A gearmotor travels by parcel with its output shaft bare, and this part protects the shaft and keeps its key in place until the buyer pulls it off by hand. Measured from the shaft's tip, the shaft is 14 mm across for 29.5 mm, then steps up to a 15 mm journal that must stay free. The key is 5 mm wide, runs from 3 to 28 mm, and its top stands 9 mm from the axis. The part has to stay on through knocks and vibration, leave the ground surface unmarked, and add no more than 3 mm to the length. 10,000 are needed a year.

The cap must grip without tools and let go without tools, so it is soft LDPE, injection-moulded.

- **Grip:** a 3 mm long ring at the closed end has a 13.7 mm bore, 0.3 mm under the shaft. From there the bore opens to 14.6 mm at the mouth, so the cap starts easily and tightens over the last stretch.
- **Key:** a ridge on one side gives the key a channel 5.8 mm wide and 9.5 mm high at the mouth. The channel runs on past the grip ring to the closed end, so trapped air can escape.
- **Length:** 30.5 mm with a 1 mm end. The mouth stops where the journal begins.
- **Removal:** the mouth flares to a 19 mm lip for the fingers.
- **Moulding:** walls are 0.9 mm just behind the lip, with 0.5° of draft. The tool parts at the mouth, so the core pulls straight out.

CAD program (build123d, mm):

```python
"""Shaft cap. Closed end at z = 0, mouth toward +z; the ridge lies on -x, over the key."""

from build123d import *

shaft_d, shaft_l = 14, 34
journal_start = -4.5
cap_d, cap_wall, cap_end, cap_draft, cap_grip_l, cap_grip = 16.4, 0.9, 1, 0.5, 3, 0.3
ridge_w, ridge_top, ridge_r, cap_edge_r = 7.6, 10.4, 1.3, 0.5
cap_lip_d, cap_lip_t, cap_flare_l = 19, 0.5, 1.5
cap_l = shaft_l + journal_start + cap_end


def chamfered(corners):
    """Corners (diameter, z) or (diameter, z, chamfer) of a closed half section, with the chamfers cut in."""
    out = []
    for before, corner, after in zip(corners[-1:] + corners[:-1], corners, corners[1:] + corners[:1]):
        here = Vector(corner[0] / 2, corner[1])
        if len(corner) == 2:
            out.append(corner)
            continue
        for other in (before, after):
            p = here + (Vector(other[0] / 2, other[1]) - here).normalized() * corner[2]
            out.append((2 * p.X, p.Y))
    return out


def half_section(*corners):
    with BuildSketch(Plane.XZ) as section:
        Polygon(*[(d / 2, z) for d, z in chamfered(list(corners))], align=None)
    return section.sketch


def drafted(outline, height, angle):
    """A sketch parallel to XY, extruded up or down and narrowed on the way by the draft angle."""
    with BuildPart() as prism:
        extrude(outline, abs(height), dir=(0, 0, height))
        base = Plane((0, 0, outline.vertices()[0].Z), z_dir=(0, 0, height))
        draft([f for f in prism.faces() if abs(f.normal_at().Z) < 0.5], base, angle)
    return prism.part


grip_end = cap_end + cap_grip_l
mouth = Plane.XY.offset(cap_l)
with BuildPart() as cap:
    with BuildSketch(mouth, mode=Mode.PRIVATE) as outline:
        Circle(cap_d / 2)
        with Locations((-ridge_top / 2, 0)):
            RectangleRounded(ridge_top, ridge_w, ridge_r)
        fillet([v for v in outline.vertices() if abs(Vector(v).length - cap_d / 2) < 1e-6 and v.X < 0], cap_edge_r)
    add(drafted(outline.sketch, -cap_l, cap_draft))
    fillet(cap.faces().sort_by(Axis.Z)[0].edges(), cap_edge_r)
    # The mouth flares into a lip to pull on
    revolve(half_section((0, cap_l - cap_flare_l), (cap_d - cap_wall / 2, cap_l - cap_flare_l), (cap_lip_d, cap_l - cap_lip_t), (cap_lip_d, cap_l), (0, cap_l)), Axis.Z)
    with BuildSketch(mouth):
        with Locations((-(ridge_top - cap_wall) / 2, 0)):
            RectangleRounded(ridge_top - cap_wall, ridge_w - 2 * cap_wall, ridge_r - cap_wall)
    extrude(amount=cap_end - cap_l, taper=cap_draft, mode=Mode.SUBTRACT)
    revolve(half_section((0, cap_end), (shaft_d - cap_grip, cap_end), (shaft_d - cap_grip, grip_end), (cap_d - 2 * cap_wall, cap_l), (0, cap_l)), Axis.Z, mode=Mode.SUBTRACT)

result = cap.part
```
